The microscope's head, 43 kg with accessories, hangs from a vertical shaft beside the stand's front link. Your part joins the two. Datum: shaft axis and the link's underside; x forward.

- Link underside: x −50 to 76, y −86 to −31.5, the edge at −86 rounded by 5 mm. M8 threads at x −26 and 50, y −70 and −48.
- Shaft flange: 76 mm diameter, 10 thick, its top 35 mm below the link. Four M6 threads on a 60 circle, at 40° and every 90° from there.
- The turning hub, 106 × 108 mm, begins 47 mm below the link.
- The stand's arm ends over the shaft, 24 mm above the link's underside.
- Three cables, 6, 5 and 3 mm, come from behind at the level of the link and go down the shaft's 16 mm bore.

The shaft must be square to the link. 200 a year, painted surroundings.

The shaft stands beside the link, so the part is a block that reaches under both. I mill it from 6061-T6, 132 × 140 × 45 mm, which leaves 2 mm above the turning hub.

The flange sits in a 76 mm seat, 10 mm deep, bored square to the top face. Its M6 screws come down from above. The M8 screws go up into the link from below, and go in first: the hub then covers the inner two. The M6 screws follow before the link goes onto the stand's arm, whose end lies only 24 mm above the block.

The load tips the block about the outer line where it bears on the link, at y −81: 43 × 9.81 × 0.081 = 34.2 N m. The inner two M8 screws lie 33 mm from that line, and alone would take 34.2 / (2 × 0.033) = 518 N each. A tightened M8 screw of class 8.8 clamps with some 15 kN, so the four hold that with plenty in hand.

A channel 16 mm wide and 31 deep leads the cables from behind to the axis, where a 20 mm hole takes them down. It leaves 4 mm of metal above the flange's seat. The lower outer edge is rounded by 5 mm.

The part in FreeCAD (millimetres):

```python
"""Head mount. The shaft's axis is x = y = 0; z = 0 lies 62 mm above the link's underside."""

import math
import FreeCAD as App
import Part
from FreeCAD import Vector


def polar(radius, angle):
    return Vector(radius * math.cos(math.radians(angle)), radius * math.sin(math.radians(angle)), 0)


def circle_of(count, diameter, first=0):
    return [polar(diameter / 2, first + 360 * k / count) for k in range(count)]


def grid(us, vs):
    return [Vector(u, v, 0) for u in us for v in vs]


HEAD_TURN = -5
CLEAR = {3: 3.4, 4: 4.5, 5: 5.5, 6: 6.6, 8: 9, 10: 11}  # ISO 273 clearance holes
SINK = {3: 6.5, 4: 8.5, 5: 10, 6: 11, 8: 15, 10: 18}  # counterbores
LEAD_IN = 0.5
MOUNT_X, MOUNT_Y, MOUNT_Z, MOUNT_SCREWS = (-56, 76), (-86, 54), (-107, -62), grid((-26, 50), (-70, -48))
SWIVEL_FLANGE = (76, 10)
SWIVEL_HOLES = circle_of(4, 60, 45)


def holes(shape, d, points, start, end):
    way = Vector(0, 0, end - start)
    return shape.cut([Part.makeCylinder(d / 2, abs(end - start), Vector(p.x, p.y, start), way) for p in points])


def counterbores(shape, size, points, start, end):
    shape = holes(shape, CLEAR[size], points, start, end)
    return holes(shape, SINK[size], points, start, start + math.copysign(size + 0.5, end - start))


def seat(shape, d, point, start, end):
    """A bearing seat or pilot bore with its lead-in."""
    shape = holes(shape, d, [point], start, end)
    return shape.cut(Part.makeCone(d / 2 + LEAD_IN, d / 2, LEAD_IN, Vector(point.x, point.y, start), Vector(0, 0, end - start)))


turn = App.Rotation(Vector(0, 0, 1), HEAD_TURN)
MOUNT_HOLES = [turn.multVec(p) for p in SWIVEL_HOLES]

low, high = MOUNT_Z
part = Part.makeBox(MOUNT_X[1] - MOUNT_X[0], MOUNT_Y[1] - MOUNT_Y[0], high - low, Vector(MOUNT_X[0], MOUNT_Y[0], low))
part = part.makeFillet(16, [e for e in part.Edges if e.BoundBox.ZLength > 1])
part = part.makeFillet(5, [e for e in part.Edges if abs(e.CenterOfMass.z - low) < 1e-4])
part = seat(part, SWIVEL_FLANGE[0], Vector(0, 0, 0), low, low + SWIVEL_FLANGE[1])

# way of the head's cables
floor = low + 14
way = Part.Wire([
    Part.makePolygon([Vector(-42, -8, floor), Vector(0, -8, floor), Vector(0, 8, floor), Vector(-42, 8, floor)]).Edges[0],
    Part.LineSegment(Vector(0, -8, floor), Vector(0, 8, floor)).toShape(),
    Part.LineSegment(Vector(0, 8, floor), Vector(-42, 8, floor)).toShape(),
    Part.Arc(Vector(-42, 8, floor), Vector(-50, 0, floor), Vector(-42, -8, floor)).toShape(),
])
part = part.cut(Part.Face(way).extrude(Vector(0, 0, high - floor)))

part = holes(part, 20, [Vector(0, 0, 0)], low, high)
part = counterbores(part, 8, MOUNT_SCREWS, low, high)
part = counterbores(part, 6, MOUNT_HOLES, high, low)

result = part.removeSplitter()
Part.show(result)
```
